A toy robot glides on small wheels hidden in its feet. This part is the wheel body; a soft tyre goes round it. Measure outward from the face next to the gear case.

- Axle: steel, 2 mm with a knurled end, whose crests stand 0.2 mm over the shank, reaching 3.8 mm into the wheel. The wheel's place along it must be right without a gauge.
- Tyre: 20 mm outside, 3.8 mm wide, with a relaxed bore of 15.6 mm. It needs a seat that stretches it slightly and keeps it from creeping off sideways.
- The foot allows 5.2 mm of width at the hub, but only 4 mm at the tyre.
- Torque: up to 73 mN m on one wheel. Weight: up to 5 N.
- The same piece must serve inside and outside, left and right.
- 800,000 a year.

The bore is blind. It is 1.97 mm across and 3.8 mm deep, with 0.8 mm of floor, and the wheel is pressed on until the axle touches that floor. That puts every wheel in its place and hides the axle's end.

Hub and rim want different widths. The hub is 4.6 mm long for a good grip on the knurl, with about 1.3 mm of wall round it. The rim is only 3.8 mm wide, like the tyre, to stay clear of the foot.

The rim is 16 mm across, so the 15.6 mm tyre is stretched by 0.4 mm. A ring 0.5 mm high round the middle, with a matching groove in the tyre, stops it from walking off.

A web 1.3 mm thick joins rim and hub on the case side, and the outer side stays open. The walls of hub, web and rim are then near 1.3 mm and cool evenly; only the rim at its ring, 1.8 mm thick, and the bore's floor of 0.8 mm differ. ABS is stiff enough for 5 N, and the mould parts at the ring.

CAD program (OpenSCAD, mm):

```openscad
// Drive wheel. A web on z = 0, a rim for the tyre, and a hub.

$fn = 96;

KNURL_FIT = 0.03;
LEAD_IN = 0.3;
SHAFT_D = 2;
WHEEL_RIM_D = 16;
WHEEL_X = [10, 14.6];
TYRE_RING = 0.5;
TYRE_W = 3.8;
HUB_FLOOR = 0.8;  // the bore is blind, and the wheel is pressed on until the axle meets this floor

// A body of revolution about z, from points [radius, z].
module turned(profile) {
    rotate_extrude()
        polygon(profile);
}

PRESSED = SHAFT_D - KNURL_FIT;

// The rim from side to side, with the ring round its middle that keeps the tyre on.
function rim_profile(r) =
    let (mid = TYRE_W / 2)
    [
        [r - 0.04, 0],
        [r, mid - 0.9],
        [r + TYRE_RING, mid - 0.4],
        [r + TYRE_RING, mid + 0.4],
        [r, mid + 0.9],
        [r - 0.04, 2 * mid]
    ];

// From the middle of its floor to its mouth on z = 0.
function blind_bore(width) = [
    [0, width - HUB_FLOOR],
    [PRESSED / 2, width - HUB_FLOOR],
    [PRESSED / 2, LEAD_IN],
    [PRESSED / 2 + LEAD_IN, 0]
];

r = WHEEL_RIM_D / 2;
width = WHEEL_X[1] - WHEEL_X[0];

turned(concat(
    blind_bore(width),
    rim_profile(r),
    [
        [r - 1.2, TYRE_W],
        [r - 1.3, 1.3],
        [2.4, 1.3],
        [2.3, width],
        [0, width]
    ]
));
```
